Two flat links of a toy's lifting arm turn on a 4 mm steel shaft between two masts. Something on the shaft must keep the links centred.

Measured from the middle of the shaft:
- the link's outer face is at 17.16 mm; the link is 13 mm wide and turns through 68°;
- the mast's inner face is at 30.0 mm. It has a 4.2 mm shaft hole, crossed by a 3 mm slot that runs up the mast.

The piece must leave the link free to turn with little side play. It takes 16 N along the shaft if the laden toy falls on its side. A child threads it on by hand. Three go into each toy, so 90,000 a year, and it should cost next to nothing.

The gap is 30.0 − 17.16 = 12.84 mm. A plain tube 12.64 mm long leaves 0.1 mm at each end, so the link turns freely and hardly wanders.

The end that meets the mast has to bridge the slot and the shaft hole. A 6.35 mm tube with a 1 mm wall puts its ring just outside the 4.2 mm hole, on the lands either side of the slot. About 10.4 mm² still bears there, so 16 N gives 1.5 MPa. Its 4.35 mm bore slips over the shaft without care, and its outside stays well within the 13 mm link.

It is sawn from drawn aluminium tube, then tumbled, because the saw's burrs could cut the child's fingers and would use up the 0.1 mm of play. No turning is needed, since neither diameter has to fit closely.

The part in OpenSCAD (millimetres):

```openscad
// Side tube, along z toward the mast from its end by the link, which lies 17.26 mm from the middle of the shaft.

$fn = 96;

PLAY = 0.1;
LINK_T = 2.66;
TUBE_D = 6.35;
TUBE_WALL = 1.0;
BAR_T = 7;
POST_Y = 33.5;
POST_IN = POST_Y - BAR_T / 2;
SPACER_L = 29;
LINK_OUT = SPACER_L / 2 + LINK_T;

length = POST_IN - LINK_OUT - 2 * PLAY;
eps = 0.01;

difference() {
    cylinder(d = TUBE_D, h = length);
    translate([0, 0, -eps])
        cylinder(d = TUBE_D - 2 * TUBE_WALL, h = length + 2 * eps);
}
```
